A guided tug's touch screen sits in a cut-out of its steel cover, on a gasket. Two of these parts hold it from below. z is measured from the cover's top face, x and y from the screen's middle.

- Cover 3 mm thick, level to x = ±110; cut-out 192 mm wide.
- Screen body below the cover: 191 mm wide, back at z = -30 when the gasket is fully squeezed.
- M4 threads in the back at x = ±60, y = ±45.
- Cable plug in the back at x = 86, y = 0; keep 20 mm clear of its centre.
- Gasket force 150 N in all, shared evenly.
- No holes in the cover for it.
- Dry inside; 120 a year.

With no holes allowed in the cover, the part has to push against its underside while it pulls on the screen. A U-shaped strap does both. Its legs stand under the cover on either side of the cut-out, and two screws draw the screen down to its base.

The legs are 208 mm apart over their outer faces. So they bear 6 mm beyond the cut-out, clear of the screen body and still on the level part. Inside, the U is 27 mm deep: 30 mm to the screen's back less 3 mm of cover. The back therefore meets the strap about when the gasket is fully squeezed, and can't crush it further.

Each screw pulls about 38 N, 43 mm from a leg. In a strap 20 mm wide and 2 mm thick, that gives about 156 MPa beside the 4.5 mm screw hole, still safe for S235. With the strap drawn flat against the screen's back, its ends bend by 38 × 43³ / (3 × 210,000 × 13.3) = 0.36 mm. So the gasket stays about 0.4 mm short of its full squeeze; legs 0.4 mm longer would take that up. At 20 mm wide it also clears the plug.

It is laser cut, folded twice and zinc plated.

CAD program (CadQuery, mm):

```python
"""Screen strap. Two of them draw the screen down on the gasket that it is sold with.

z = 0 is the cover's top face; y = 0 is the strap's own middle, which lies 45 from the screen's."""

import cadquery as cq

THIN = 2
SHEET = 3
CLEAR = {3: 3.4, 4: 4.5, 5: 5.5, 6: 6.6, 8: 9, 10: 11, 12: 13.5}  # clearance holes, ISO 273
SCREEN_DEEP = 30
STRAP_W = 20
STRAP_X = 104
STRAP_SCREW_X = 60
SIDES = (1, -1)


def both_ways(points):
    """A half outline on one side of x = 0, and its mirror image on the way back."""
    return [*points, *[(-x, y) for x, y in points[::-1] if x]]


strap = (
    cq.Workplane("XZ")
    .polyline(both_ways([
        (-STRAP_X + THIN, -SCREEN_DEEP),
        (-STRAP_X + THIN, -SHEET),
        (-STRAP_X, -SHEET),
        (-STRAP_X, -SCREEN_DEEP - THIN),
    ]))
    .close()
    .extrude(STRAP_W / 2, both=True)
)

# the inner radii are one thickness
strap = strap.edges("|Y").edges(">>Z[-2]").fillet(THIN)
strap = strap.edges("|Y").edges("<Z").fillet(2 * THIN)

strap = (
    strap.copyWorkplane(cq.Workplane("XY", origin=(0, 0, -SCREEN_DEEP)))
    .pushPoints([(s * STRAP_SCREW_X, 0) for s in SIDES])
    .hole(CLEAR[4], THIN)
)

result = strap
```
